Two of these blades make up each clockwise rotor (seen from above) of a small folding drone. Each one swings freely on its own pivot, so that it trails when folded and gives way when it hits something.

- Pivot: upright post, 2.8 mm across and 4 mm high, 5 mm from the rotor's axis; a screw head 4.6 mm across closes it.
- Lift: 0.34 N a blade at most, at up to 13,000 rpm; as little motor power as possible.
- Room: nothing beyond 59 mm from the rotor's axis. When folded, a floor lies 5.4 mm above the post's foot.
- Must survive knocks against furniture; buyers replace it themselves.
- 400,000 a year, plus spares.

Knocks decide the material: PA6 bends where a stiffer, more brittle plastic would chip. It is moulded and gated at the eye, which keeps the gate mark off the thin blade.

The tip reaches 50.3 mm from the pivot, 55.3 mm from the rotor's axis, because a larger disc needs less power for the same lift. The pitch falls from 17° near the root to 7.5° at the tip, since the tip moves faster. The chord is widest, about 15 mm, at 22 mm out.

The eye has a 3.0 mm hole and is 3.8 mm high, so it stays free under the screw head. At full speed the blade, about 0.6 g with its centre 26 mm from the axis, pulls 0.0006 x 1,361² x 0.026 = 29 N. That is about 4 MPa on the 7 mm² neck, so thickness can fall from 1.7 mm at the root to 0.65 at the tip.

The anticlockwise rotors carry this blade's mirror image, which fits the same post. On the wrong rotor either blade pushes down, and the drone flips at take-off. Without a mark, a buyer could hardly tell which is which, so this blade has a letter B on its upper face, 3 mm high and raised 0.2 mm, 15 mm from the pivot; the mirror image has none. The buyer matches the new blade to the one that comes off. The letter stays lower than the leading edge, so the folded blade needs no more room, and both blades of a rotor carry it, so they still balance.

CAD program (CadQuery, mm):

```python
"""Blade B."""

import math
import cadquery as cq

FIT = 0.2  # running play between mouldings
POST_D = 2.8
POST_H = 4
EYE_D = 5.3
BLADE_Z = 2.8
BLADE = [  # radius from the pivot, leading edge, trailing edge; pitch angle and thickness
    (1.6, 1.9, 1.9, 12, 1.7), (3.5, 3.0, 3.1, 15, 1.6), (6, 4.4, 4.7, 17, 1.4), (10, 5.9, 6.8, 16.5, 1.2),
    (15, 6.7, 8.0, 15, 1.1), (22, 6.8, 8.1, 13, 1.0), (30, 6.1, 7.3, 10.5, 0.9), (38, 5.1, 5.9, 9, 0.8),
    (44, 4.1, 4.4, 8, 0.75), (47.5, 3.5, 3.3, 7.5, 0.7), (49.5, 2.9, 1.6, 7.5, 0.7), (50.3, 2.0, -0.2, 7.5, 0.65),
]
BLADE_DROOP = 1.6  # at the tip
BLADE_EDGE, BLADE_CAMBER = 0.55, 0.03
LETTER_X, LETTER_W, LETTER_L, LETTER_LINE, LETTER_H = 15, 2, 3, 0.5, 0.2  # the B: its distance from the pivot, width, height, stroke, and how far it is raised


def tan(degrees):
    return math.tan(math.radians(degrees))


def blade_line(row, lift=0):
    """Trailing edge, middle and leading edge of a blade's camber line."""
    r, lead, trail, pitch, _ = row
    at = lambda y, more: cq.Vector(r, y, BLADE_Z - BLADE_DROOP * (r / BLADE[-1][0]) ** 2 + y * tan(pitch) + more)
    return at(-trail, 0), at((lead - trail) / 2, BLADE_CAMBER * (lead + trail) + lift), at(lead, 0)


def make_blade_a():
    """Turns anticlockwise seen from above."""
    sections = []
    for row in BLADE:
        edge, swell = cq.Vector(0, 0, max(BLADE_EDGE, row[4] - 0.6) / 2), row[4] / 2
        (trail, back, lead), belly = blade_line(row, swell), blade_line(row, -swell)[1]
        curve = lambda a, m, b: cq.Edge.makeBezier([a, m * 2 - (a + b) * 0.5, b])
        sections.append(cq.Wire.assembleEdges([
            curve(trail + edge, back, lead + edge), cq.Edge.makeLine(lead + edge, lead - edge),
            curve(lead - edge, belly, trail - edge), cq.Edge.makeLine(trail - edge, trail + edge),
        ]))
    eye = cq.Workplane("XY", origin=(0, 0, 0.1)).circle(EYE_D / 2).extrude(POST_H - 0.2)
    bore = cq.Workplane("XY", origin=(0, 0, -1)).circle((POST_D + FIT) / 2).extrude(POST_H + 2)
    return cq.Workplane(obj=cq.Solid.makeLoft(sections)).union(eye).cut(bore)


blade = make_blade_a().mirror("XZ")

# the letter, cut from a raised copy of the blade, so that it follows the upper face
bowl = (LETTER_L + LETTER_LINE) / 2
stem = cq.Workplane("XY").center(LETTER_X - LETTER_W / 4, 0).rect(LETTER_W / 2, LETTER_L).extrude(POST_H + 1)
holes = (
    cq.Workplane("XY")
    .pushPoints([(LETTER_X, side * (LETTER_L - bowl) / 2) for side in (1, -1)])
    .rect(LETTER_W - 2 * LETTER_LINE, bowl - 2 * LETTER_LINE)
    .extrude(POST_H + 1)
)
letter = (
    cq.Workplane("XY")
    .center(LETTER_X, (LETTER_L - bowl) / 2)
    .rect(LETTER_W, bowl)
    .extrude(POST_H + 1)
    .edges("|Z")
    .fillet(0.8)
    .mirror("XZ", union=True)
    .union(stem)
    .cut(holes)
    .intersect(blade.translate((0, 0, LETTER_H)))
)

result = blade.union(letter)
```
